At the nose of a crawler tractor, a removable ballast carrier needs a firm seat on the front crossmember, whose front face is 100 mm high with corners rounded by 16 mm. Measured from the middle of that face's lower edge, the carrier's four M20 bolts sit 170 mm to either side, 50 mm below and 210 mm above; a thin splash liner is held from behind by M6 screws 235 mm to either side, 145 and 220 mm up. Ballast and carrier weigh 375 kg, centred at most 0.4 m ahead, and bumps multiply that by 2.5; the seat lies behind a notch in the nose, 650 mm wide and closed 290 mm up, in mud and rain, and 50 are needed a year.

The upper bolts sit 110 mm above the crossmember, so this piece works as a short cantilever. The ballast's moment is 375 × 9.81 × 0.4 = 1.47 kNm. Over the 260 mm between the bolt rows that is 5.7 kN, which bends the plate with 0.71 kNm where the tube's rounded corner begins, 126 mm below the upper bolts. A 528 × 20 mm section takes this with 20 MPa, or 51 on a bump.

So stress doesn't ask for 20 mm; the threads do. They give an M20 bolt one diameter of engagement, and the carrier can be unbolted from the front with no nuts to hold behind.

I cut it by laser from S355 as a plain rectangle, 333 mm high with 15 mm corners, and weld it to the crossmember. The threads are tapped after welding. The four M6 holes for the liner are tapped too, clear of the big bolts.

The part in build123d (millimetres):

```python
"""Ballast pad, drawn lying on its back: x runs across, y up, and z forward from the crossmember's front face.
The middle of that face's lower edge is at (0, 595, 0); the heights called z in the lists below are this y."""

import math
from build123d import *

LINER_SCREWS = [(x, z) for x in (-235, 235) for z in (740, 815)]
CARRIER_T, CARRIER_HALF, CARRIER_Z = 20, 264, (502, 835)
CARRIER_BOLTS = [(x, z) for x in (-170, 170) for z in (545, 805)]


def outline(corners, radius=0):
    """A face through corners (u, v) or (u, v, its own radius), looking along +z."""
    if sum(a[0] * b[1] - a[1] * b[0] for a, b in zip(corners, corners[1:] + corners[:1])) < 0:
        corners = corners[::-1]
    turns = []
    for a, b, c in zip(corners[-1:] + corners[:-1], corners, corners[1:] + corners[:1]):
        p, r = Vector(b[:2]), b[2] if len(b) > 2 else radius
        u, v = (Vector(a[:2]) - p).normalized(), (Vector(c[:2]) - p).normalized()
        half = math.radians(u.get_angle(v)) / 2
        turns.append([p + u * (r / math.tan(half)), p + (u + v).normalized() * (r / math.sin(half) - r), p + v * (r / math.tan(half))] if r else [p])
    return Face(Wire([e for p, q in zip(turns, turns[1:] + turns[:1]) for e in ([Edge.make_three_point_arc(*p)] if len(p) > 1 else []) + [Edge.make_line(p[-1], q[0])]]))


def oblong(u0, u1, v0, v1, radius=0):
    return outline([(u0, v0), (u1, v0), (u1, v1), (u0, v1)], radius)


def sized(points, d):
    return [(u, v, d) for u, v in points]


face = oblong(-CARRIER_HALF, CARRIER_HALF, *CARRIER_Z, 15)
t = CARRIER_T
holes = sized(CARRIER_BOLTS, 20) + sized(LINER_SCREWS, 6)

with BuildPart() as flat:
    with BuildSketch():
        add(face)
        for u, v, d in holes:
            with Locations((u, v)):
                Circle(d / 2, mode=Mode.SUBTRACT)
    extrude(amount=t, dir=(0, 0, 1))

result = flat.part
```
